A resolver's stator has to be turned by hand to set a motor's commutation angle, then held there for good. Three of the pieces you are to design hold it, spaced 120 degrees apart.

All radii are from the motor's axis. The resolver's rim has a radius of 18.4 mm. Behind the rim runs a groove 1.98 mm wide, down to radius 17.15. Each piece is held by an M3 screw at radius 23.5, in the middle of a flat lug of radius 4. The rim stands 0.2 mm proud of the lug. Each screw is tightened to about 600 N.

It should be possible to take the resolver out with the screws only loosened. The motor's inside is dry and warm. 24,000 a year.

The piece works as a lever: its heel rests on the lug's outer edge, its nose on the rim, and the screw pulls between them. Because the rim is proud, the force can't end up on the lug alone.

The nose is part of a 12.2 mm circle round the screw. It reaches in to radius 17.4, so it covers 1 mm of the rim and stays 0.25 mm off the groove's floor. The groove's 1.98 mm limits the thickness, and I take 1.5 mm.

One side is cut flat, 4.5 mm from the screw. With the screw loosened and the piece turned half round, the flat stands at radius 19.0 and the resolver passes it by 0.6 mm.

The heel takes 56% of 600 N at 4 mm. On the section beside the 3.2 mm hole that is about 400 MPa, too much for mild steel. So I blank it from C45 in one stroke, then harden and temper it.

The model, in CadQuery:

```python
"""Resolver clamp. A lever with its heel on the lug and its round side on the resolver's rim; turned half round, the flat lets the resolver pass."""

import cadquery as cq

CLAMP_D = 12.2
CLAMP_FLAT = 4.5
CLAMP_T = 1.5

flat = (
    cq.Workplane("XY")
    .box(CLAMP_D, CLAMP_D, CLAMP_T, centered=(False, True, False))
    .translate((CLAMP_FLAT, 0, 0))
)

clamp = (
    cq.Workplane("XY")
    .circle(CLAMP_D / 2)
    .extrude(CLAMP_T)
    .cut(flat)
    .edges("|Z and >X")
    .fillet(1)
    .cut(cq.Workplane("XY").circle(1.6).extrude(CLAMP_T))
)

result = clamp
```
